- Purpose: anchors the lower end of a short chain on a tipping barrow's frame. The chain is taut with the tub down and slack when it tips.
- Stands on: a vertical round post, 25 mm in diameter.
- Holds: the last link of a 6 mm chain, by an M6 x 16 bolt with a 3 mm washer. The bolt's axis is horizontal and 24 mm from the post's axis. The link lies flat against the lug's side.
- Load: at most the chain's rating, 225 kg or 2.2 kN, outward from the post and 28° upward.
- Surroundings: rain, mud, hosing.
- Quantity: 100 a year.

A nut behind the lug would be one more thing to lose, so the bolt screws into the lug itself. That sets the thickness at 6 mm, one bolt diameter of thread.

The plate stands upright against the post. Its eye has a radius of 11 mm and widens to a foot 33 mm tall, which gives a long weld down each side of the post's curve. The foot's edge is 11.5 mm from the bolt, because the post's surface is 12.5 from its own axis.

The link pulls beside the plate and not in it, 6 mm off its middle. Beside the bolt hole this bends the plate: 1,940 N × 6 mm on a net width of about 18 mm gives 110 MPa, and the direct pull adds 18. S355 has plenty left. It is laser cut, then drilled and tapped.

CAD program (CadQuery, mm):

```python
"""Chain lug, lying flat: z is the bolt's axis, y runs toward the post, whose axis is at y = 24, and x is vertical in use."""

import math
import cadquery as cq


def sin(degrees):
    return math.sin(math.radians(degrees))


def cos(degrees):
    return math.cos(math.radians(degrees))


TUBE = 25
CHAIN_LUG = (11, 24, 6)


def lug_outline(r, w, h, hole):
    """An eye of radius r at the origin, widening to w at the height h."""
    touch = math.degrees(math.atan2(h, w / 2) - math.acos(r / math.hypot(h, w / 2)))
    return (
        cq.Workplane("XY")
        .moveTo(r * cos(touch), r * sin(touch))
        .lineTo(w / 2, h)
        .lineTo(-w / 2, h)
        .lineTo(-r * cos(touch), r * sin(touch))
        .threePointArc((0, -r), (r * cos(touch), r * sin(touch)))
        .close()
        .moveTo(0, 0)
        .circle(hole / 2)
    )


r, reach, t = CHAIN_LUG
result = lug_outline(r, 3 * r, reach - TUBE / 2, 6).extrude(t)  # M6
```
